The motor of a small servo drives this wheel first, so it is the fastest wheel in the gearbox: about 1,900 rpm, reversing all the time.

The motor's pinion has 9 teeth, module 0.3, shift +0.5, and stands 9.8 mm from the wheel's axis. The ratio is 56:9. At stall the teeth carry 7 N, in a crash twice that.

The wheel sits on a steel pinion and must drive it without slip. For this the pinion offers a stub 0.9 mm high with 12 teeth of module 0.3, shift +0.5, shortened to 3.9 mm across; the roots are 3.15 mm across. Above the stub the full teeth, 4.48 mm, form a shoulder. The next wheel turns 1.4 mm above this wheel's underside.

Side walls stand 9.3 mm from the axis, and two dowel bosses on the gearbox floor, as high as the wheel, come to 8.87 mm. Greased, −15 to 70 °C, 20,000 a year.

With only 7 N on the teeth, strength is not the problem: on a 0.9 mm face the root sees about 90 MPa. What counts is a light wheel that reverses easily and has hard flanks. Aluminium 7075-T6 with a hard-anodised surface gives both, at about a third of the weight of steel.

The wheel is a plain disc with 56 teeth, 17.2 mm over the tips and 0.9 thick. That leaves 0.5 mm to the wheel above. The teeth are thinned by 0.07 mm, of which the coat takes up 0.025.

The hole is toothed to match the stub and, once coated, 0.02 mm tighter, so the teeth drive and the press keeps the wheel in place. Its inner lands lie on 3.4 mm and stay clear of the stub's roots. The coat narrows the hole by 0.025 mm: without an allowance for it the press would be 0.045 mm, more than twice what is meant. So the hole is drawn and broached 0.025 mm wider, both across, at 3.905 mm, and in its slots, and the coat brings it to size.

The disc is turned and parted off, and the hole is broached. The teeth are then hobbed with the disc held on that hole, so that they run true to the pinion.

The model, in FreeCAD:

```python
"""First wheel."""

from math import acos, cos, degrees, radians, sin, tan

import FreeCAD as App
import Part
from FreeCAD import Vector


class Gear:
    def __init__(self, module, teeth, shift, tip_d, thinning, root_h=0.3):
        self.module = module
        self.teeth = teeth
        self.shift = shift
        self.tip_d = tip_d
        self.thinning = thinning
        self.root_h = root_h


FIRST_WHEEL = Gear(0.3, 56, -0.33, 17.2, 0.07)
FIRST_PINION = Gear(0.3, 12, 0.5, 4.48, 0.025)
PRESSURE_ANGLE = 20
STUB_D, STUB_PRESS, WHEEL_PILOT_D = 3.9, 0.02, 3.4
COAT = 0.025  # narrows the hole and its slots, so they are drawn wider by as much
WHEEL1_T = 0.9
UP = Vector(0, 0, 1)


def polar(r, angle):
    return Vector(r * cos(radians(angle)), r * sin(radians(angle)), 0)


def spline(points):
    curve = Part.BSplineCurve()
    curve.interpolate(points)
    return curve.toShape()


def half_tooth(gear, r, thinning):
    """Half the angle that an involute tooth takes up at radius r."""
    pressure = radians(PRESSURE_ANGLE)
    roll = acos(min(1, gear.module * gear.teeth / 2 * cos(pressure) / r))
    at_pitch = (radians(90) + 2 * gear.shift * tan(pressure) - thinning / gear.module) / gear.teeth
    return degrees(at_pitch + tan(pressure) - pressure - tan(roll) + roll)


def flank_radii(r0, r1):
    return [r0 + (r1 - r0) * share for share in (0, 0.15, 0.4, 0.7, 1)]


def tooth_gaps(gear, height):
    """All gaps of a spur gear, with round roots; a tooth stands on +x."""
    root = gear.module * (gear.teeth / 2 - 1.25 + gear.shift)
    half_pitch = 180 / gear.teeth
    radii = flank_radii(root + gear.root_h * gear.module, gear.tip_d / 2 + 0.02)
    flank = [polar(r, half_pitch - half_tooth(gear, r, gear.thinning)) for r in radii]
    other = [Vector(p.x, -p.y, 0) for p in flank]
    apex = Vector(gear.tip_d / 2 + gear.module, 0, 0)
    outline = Part.Wire([
        spline(flank),
        Part.LineSegment(flank[-1], apex).toShape(),
        Part.LineSegment(apex, other[-1]).toShape(),
        spline(other),
        Part.Arc(other[0], Vector(root, 0, 0), flank[0]).toShape(),
    ])
    gap = Part.Face(outline).extrude(UP * height)
    return [gap.rotated(Vector(0, 0, 0), UP, half_pitch + k * 360 / gear.teeth) for k in range(gear.teeth)]


def stub_slots():
    """For each slot of the first wheel's toothed hole: its two flanks, from the pilot hole outward."""
    radii, count = flank_radii(WHEEL_PILOT_D / 2, (STUB_D - STUB_PRESS + COAT) / 2), FIRST_PINION.teeth
    thinning = FIRST_PINION.thinning + STUB_PRESS - COAT
    return [[[polar(r, k * 360 / count + side * half_tooth(FIRST_PINION, r, thinning)) for r in radii] for side in (-1, 1)] for k in range(count)]


def toothed_hole(height):
    slots = stub_slots()
    pitch = 360 / len(slots)
    edges = []
    for k, (rising, falling) in enumerate(slots):
        following = slots[(k + 1) % len(slots)][0]
        slot_middle = polar((STUB_D - STUB_PRESS + COAT) / 2, k * pitch)
        pilot_middle = polar(WHEEL_PILOT_D / 2, (k + 0.5) * pitch)
        edges += [
            spline(rising),
            Part.Arc(rising[-1], slot_middle, falling[-1]).toShape(),
            spline(falling),
            Part.Arc(falling[0], pilot_middle, following[0]).toShape(),
        ]
    return Part.Face(Part.Wire(edges)).extrude(UP * height)


piece = Part.makeCylinder(FIRST_WHEEL.tip_d / 2, WHEEL1_T)
piece.rotate(Vector(0, 0, 0), UP, 180 / FIRST_WHEEL.teeth)  # the seam falls in a gap
piece = piece.cut(toothed_hole(WHEEL1_T))
piece = piece.cut(tooth_gaps(FIRST_WHEEL, WHEEL1_T))

result = piece
Part.show(result)
```
